We need the front cover of a 28 mm square stepper whose 4 mm screw slides out through the middle. Take the motor's mounting face as datum, on the screw's axis.

- Customer's side: NEMA 11, with a 22 mm pilot and four M2.5 screws on a 23 mm square that pass through to the housing behind.
- Housing behind: its face is 2.2 mm behind the datum, with a 21.5 mm bore. Holes of 1.8 mm at (±12.2, ±7.8) lead to M1.6 threads further back. Screws there hold 660 N in all, and none may stand above the mounting face.
- Rotating screw heads inside the bore begin 4.6 mm behind the datum.
- Home stop: an 8.6 mm collar on the screw, with a set screw reaching 5.7 mm from the axis, must land 0.5 mm behind the datum. It can push with 160 N.

Indoor use; 1,000 a year.

Pilot and housing bore must run in line, so I mill the flange from 6061 square bar and cut the pilot and a rear spigot in one set-up. The spigot is 21.48 mm in diameter and 1.8 mm long, and ends 0.6 mm short of the rotating screw heads.

The collar lands in a recess 12.2 mm wide and 2 mm deep from the pilot's top. That clears the set screw and puts the floor 0.5 mm behind the face. The floor is 3.5 mm thick; round the 5.5 mm screw opening, 160 N on about 29 mm² is 5.5 MPa.

The M1.6 heads are 1.3 mm high, so their counterbores are 1.4 mm deep. At 3.5 mm diameter they would leave a 0.05 mm skin at the side, so each is opened outward by a slot. The 0.8 mm left under a head rests on the housing; 165 N on 5.5 mm² press it with 30 MPa.

The model, in FreeCAD:

```python
"""Flange. z = 0 is the motor face."""

import FreeCAD as App
import Part
from FreeCAD import Vector

EDGE = 0.3  # broken edges and lead-ins
SEAT_PLAY = 0.02  # comes off each spigot
CLEAR = {1.6: 1.8, 2: 2.4, 2.5: 2.9, 3: 3.4, 4: 4.5}
FRAME = 28
BOLT_SQUARE = 23
CORNERS = [(i * BOLT_SQUARE / 2, j * BOLT_SQUARE / 2) for i, j in ((1, 1), (-1, 1), (-1, -1), (1, -1))]
PILOT_D, PILOT_H = 22, 1.5
RECESS_D, RECESS_DEPTH = 12.2, 2
FLANGE_T, FLANGE_R, FLANGE_BORE = 2.2, 1.5, 5.5
FLANGE_SPIGOT = 1.8
FLANGE_SCREWS = [(i * 12.2, j * 7.8) for i, j in ((1, 1), (-1, 1), (-1, -1), (1, -1))]
NOTCH_D, NOTCH_MOUTH, NOTCH_DEPTH = 3.5, 2.4, 1.4
NUT_ROOM_D = 21.5


def hole(x, y, z, d, depth, lead=0.0):
    """A flat-bottomed hole with a chamfered mouth."""
    tool = Part.makeCylinder(d / 2, depth, Vector(x, y, z - depth))
    if lead:
        tool = tool.fuse(Part.makeCone(d / 2, d / 2 + lead, lead, Vector(x, y, z - lead)))
    return tool


flange = Part.makeBox(FRAME, FRAME, FLANGE_T, Vector(-FRAME / 2, -FRAME / 2, -FLANGE_T))
uprights = [e for e in flange.Edges if e.BoundBox.ZLength > FLANGE_T / 2]
flange = flange.makeFillet(FLANGE_R, uprights)

pilot = Part.makeCylinder((PILOT_D - SEAT_PLAY) / 2, PILOT_H)
bottom = -FLANGE_T - FLANGE_SPIGOT
spigot = Part.makeCylinder((NUT_ROOM_D - SEAT_PLAY) / 2, FLANGE_SPIGOT, Vector(0, 0, bottom))
flange = flange.multiFuse([pilot, spigot]).removeSplitter()

ends = [e for e in flange.Edges
        if abs(e.CenterOfMass.z - bottom) < 1e-4 or abs(e.CenterOfMass.z - PILOT_H) < 1e-4]
flange = flange.makeChamfer(EDGE, ends)

flange = flange.cut(hole(0, 0, PILOT_H, FLANGE_BORE, PILOT_H + FLANGE_T + FLANGE_SPIGOT))
flange = flange.cut(hole(0, 0, PILOT_H, RECESS_D, RECESS_DEPTH, EDGE))
for x, y in CORNERS:
    flange = flange.cut(hole(x, y, 0, CLEAR[2.5], FLANGE_T))
for x, y in FLANGE_SCREWS:
    flange = flange.cut(hole(x, y, 0, CLEAR[1.6], FLANGE_T))
    # the counterbores are open to the side
    mouth = Part.makeBox(abs(0.2 * x), NOTCH_MOUTH, NOTCH_DEPTH,
                         Vector(min(x, 1.2 * x), y - NOTCH_MOUTH / 2, -NOTCH_DEPTH))
    flange = flange.cut(hole(x, y, 0, NOTCH_D, NOTCH_DEPTH).fuse(mouth))

result = flange.removeSplitter()
Part.show(result)
```
